The rear wall of a slurry pump's casing, between the spinning impeller and the shaft's bearings.

Seen from the suction side, with the shaft's axis as datum:
- The impeller is 310 mm across, turns at 1750 rpm and throws grit and 50 mm lumps at 3.6 bar in normal pumping, and at about 4.8 bar when the discharge is blocked.
- The casing's side wall, 8 mm thick, stands on this part. Inside, it follows a half turn of 210 mm radius about the axis, a 12 mm straight, then a half turn of 252 mm radius that ends 294 mm out. The turns run anticlockwise from a line at 287°, counted anticlockwise from the right. A 12 mm thick cutwater, with its outer face on that line, also stands on this part and closes the step where they end.
- The discharge leaves rearward through a 102.3 mm pipe, 240 mm below the axis.
- A bearing cartridge of 99.95 mm is centred here, with four M8 screws on a 142 mm circle.
- Two pipes of 114.3 mm outside diameter are welded to the rear face: the discharge pipe, and one round the cartridge.
- 12 a year, with a long life in grit.

Grit scours this wall, so it is wear plate of 450 HB, 12 mm thick. Laser cutting gives the spiral outline without a pattern, and the plate is preheated for welding.

The outline follows the outside of the side wall: half turns of 218 and 260 mm radius. The wall then stands fully on the plate. The discharge hole's outer edge is 291 mm from the axis. The channel reaches about 296 mm in that direction, so the full bore opens inside the casing.

The centre hole is bored to 100 mm after welding, which leaves the cartridge 0.05 mm of play on the diameter. The four M8 threads are cut in the plate itself.

Taken as a clamped disc of 252 mm radius, the plate sees 0.75 × 0.36 × 252² / 12² = 119 MPa at 3.6 bar. With the discharge blocked, the impeller's rim speed of 28.4 m/s gives about 0.6 × 1000 × 28.4² = 480,000 Pa, or 4.8 bar, and the stress rises to 159 MPa. The plate yields only at over 1000 MPa. The pipes behind it stiffen it further.

The model, in build123d:

```python
"""Casing back."""

import math
from build123d import *

PIPE_D = 114.3
PIPE_T = 6
PIPE_V = -240
PIPE_BORE = PIPE_D - 2 * PIPE_T
PILOT_D = 100
CASE_T = 12
SCROLL_RS = (210, 252)
SCROLL_T = 8
CUTWATER_T, CUTWATER_ANGLE = 12, 287  # just behind the outlet
CARTRIDGE_PCD = 142


def polar(radius, angle):
    return radius * math.cos(math.radians(angle)), radius * math.sin(math.radians(angle))


def bolt_circle(d, count, start=45, centre=(0, 0)):
    return [(centre[0] + x, centre[1] + y) for x, y in (polar(d / 2, start + 360 * k / count) for k in range(count))]


CARTRIDGE_SCREWS = bolt_circle(CARTRIDGE_PCD, 4)


def volute(wall):
    """The casing's outline, so far outside its channel; the cutwater lies along +x."""
    small, large = (r + wall for r in SCROLL_RS)
    with BuildSketch(mode=Mode.PRIVATE) as outline:
        with BuildLine():
            ThreePointArc((small, 0), (0, small), (-small, 0))
            Line((-small, 0), (-small, -CUTWATER_T))
            ThreePointArc((-small, -CUTWATER_T), (large - small, -CUTWATER_T - large), (2 * large - small, -CUTWATER_T))
            Polyline((2 * large - small, -CUTWATER_T), (2 * large - small, 0), (small, 0))
        make_face()
    return outline.sketch


def casing_plate(*holes):
    """holes: (places, diameter)."""
    with BuildPart() as plate:
        with BuildSketch():
            add(volute(SCROLL_T), rotation=CUTWATER_ANGLE)
            for places, d in holes:
                with Locations(*places):
                    Circle(d / 2, mode=Mode.SUBTRACT)
        extrude(amount=CASE_T)
    return plate.part


result = casing_plate(([(0, 0)], PILOT_D), ([(0, PIPE_V)], PIPE_BORE), (CARTRIDGE_SCREWS, 8))
```
